Each drive of an arm trainer has a gearmotor that stands on three posts above its coupling. This part joins the two. Datum: the drive's axis and the posts' end faces.

- Posts: 8 mm hexagons with M5 threads, on a radius of 41 at 40°, 160° and 280°.
- Gearmotor: 32 across, 470 g, 129 long. Its front has a pilot 21 across and 2 high, and four M3 threads, 6 deep, on a radius of 13 at 45°, 135°, 225° and 315°. The screws come from the posts' side.
- The shaft must run in line with the coupling below, which is 25 across and ends 3 below the posts' end faces.
- Torque up to 7 N m, either way.
- One drive stands in a round cover, 102 inside, and slides up to 2 either way from the cover's middle to tighten its belt.
- Quantity: 15 a year.

This is a flat plate with holes, so I laser cut it from 6061-T6 and then bore the pilot's seat and drill the holes in one set-up, which keeps the motor's screws true to its axis.

The outline is a triangle with a 7 mm radius round each post. Its corners reach 48 from the axis. With the drive at the end of its slide that is at most 50 from the cover's middle, inside the cover's 51. At 7 N m each post takes 7 / 0.041 / 3 = 57 N, which is little.

The thickness is 6. An M3 x 10 screw then enters the gearhead by 4 and can't bottom in its 6 mm thread. It must have a button head, 1.65 high, which clears the turning coupling by 1.35; a cap head, 3 high, would touch it. The 21 mm bore centres the motor and has a small lead-in on one side. The post holes are 5.5, so the plate can be shifted until shaft and coupling line up before the M5 screws are tightened.

CAD program (CadQuery, mm):

```python
"""Motor plate."""

from math import cos, radians, sin
import cadquery as cq

LEAD_IN = 0.4
CLEAR = {2: 2.4, 2.5: 2.9, 3: 3.4, 4: 4.5, 5: 5.5, 6: 6.6, 8: 9}
POST_R = 41
MOTOR_PLATE_T = 6
MOTOR_PILOT = 21
MOTOR_SCREW_R = 13


def polar(r, angle, centre=(0, 0)):
    return centre[0] + r * cos(radians(angle)), centre[1] + r * sin(radians(angle))


def around(r, count, start=0, centre=(0, 0)):
    return [polar(r, start + 360 * k / count, centre) for k in range(count)]


POSTS = around(POST_R, 3, 40)
MOTOR_SCREWS = around(MOTOR_SCREW_R, 4, 45)

part = (
    cq.Workplane("XY")
    .polyline(POSTS)
    .close()
    .offset2D(7)
    .extrude(MOTOR_PLATE_T)
    .faces(">Z")
    .workplane(origin=(0, 0, MOTOR_PLATE_T))
    .cskHole(MOTOR_PILOT, MOTOR_PILOT + 2 * LEAD_IN, 90)
    .pushPoints(MOTOR_SCREWS)
    .hole(CLEAR[3])
    .pushPoints(POSTS)
    .hole(CLEAR[5])
)

result = part
```
